- This is the track inside the far leg of a reach truck, on which the mast carriage rolls out 500 mm. 300 a year.
- Datum: front face of the bulkhead it is welded to, at the track's centre line.
- Rollers: two of 123 x 40, 446.5 apart. The front one travels from 512.5 to 1,012.5. It carries up to 32 kN in travel, briefly about a quarter more over floor joints.
- Bronze pads on the roller stubs slide on the track's side wall.
- Leg cheek: a 12 mm plate along the outer side, 62 mm from the carriage-side edge of the space.
- Load wheel axle: a 44.8 mm spigot through cheek and track, 970 ahead and 27.5 below the centre line, welded at both.
- End stop: a block 36 long, held by two M10 screws 56 apart, one above the other. The front roller meets it at 1,074.
- Dry indoor floor, greased track.

The roller needs a flange above and below and a wall beside it, which is a channel. I saw it from rolled S355 section, 162 x 62 with 19 mm walls. Inside it measures 123.9, so the 123 mm roller has 0.9 mm of play.

Roller pressure decides the steel. At 32 kN on 36.5 mm of bearing width it is 0.418 x √(32,000 x 206,000 / (36.5 x 61.5)), about 715 MPa. Over a floor joint it reaches 800, which is what the track bears, so there is no margin there.

The length is 1,110: the roller's last contact at 1,074 plus the 36 mm stop. Two M10 holes for the stop's screws go through the web, 18 from the end. A 45 mm hole takes the axle's spigot, which is welded inside the web as well. That seam must be dressed flush with the web: the hole's edge is only 5 below the centre line, and the front roller's pad, which reaches 20 below it, slides across. Both sawn ends are broken by 0.3 mm.

The model, in CadQuery:

```python
"""Far leg rail. z runs forward from the bulkhead, x up from the track's centre line, and y from the leg cheek toward the carriage."""

import cadquery as cq

EDGE_BREAK = 0.3  # on cut edges that a hand or a hose meets; flat blanks, sawn ends and notches are dressed by hand at the bench
BULK_X = 520
BULK_T = 20
BULK_FRONT = BULK_X + BULK_T
LEG_TIP = 1650
LEG_D, LEG_W, LEG_T = 162, 62, 25.4 * 3 / 4  # the channel inside each leg
TRACK_Z = 170
STOP_L = 36
STOP_PITCH = 56
AXLE_X = 1510
LOAD_D = 285
AXLE_Z = LOAD_D / 2
AXLE_SPIGOT = 45


def channel(depth, width, wall):
    w = depth / 2
    return [(-w, 0), (w, 0), (w, width), (w - wall, width), (w - wall, wall), (wall - w, wall), (wall - w, width), (-w, width)]


length = LEG_TIP - BULK_FRONT

result = (
    cq.Workplane("XY")
    .polyline(channel(LEG_D, LEG_W, LEG_T))
    .close()
    .extrude(length)
    .faces("<Z or >Z")
    .edges()
    .chamfer(EDGE_BREAK)
    .copyWorkplane(cq.Workplane("XZ"))
    .pushPoints([(s * STOP_PITCH / 2, length - STOP_L / 2) for s in (-1, 1)])
    .circle(10 / 2)
    .cutBlind(-LEG_T)
    .copyWorkplane(cq.Workplane("XZ"))
    .pushPoints([(AXLE_Z - TRACK_Z, AXLE_X - BULK_FRONT)])
    .circle(AXLE_SPIGOT / 2)
    .cutBlind(-LEG_T)
)
```
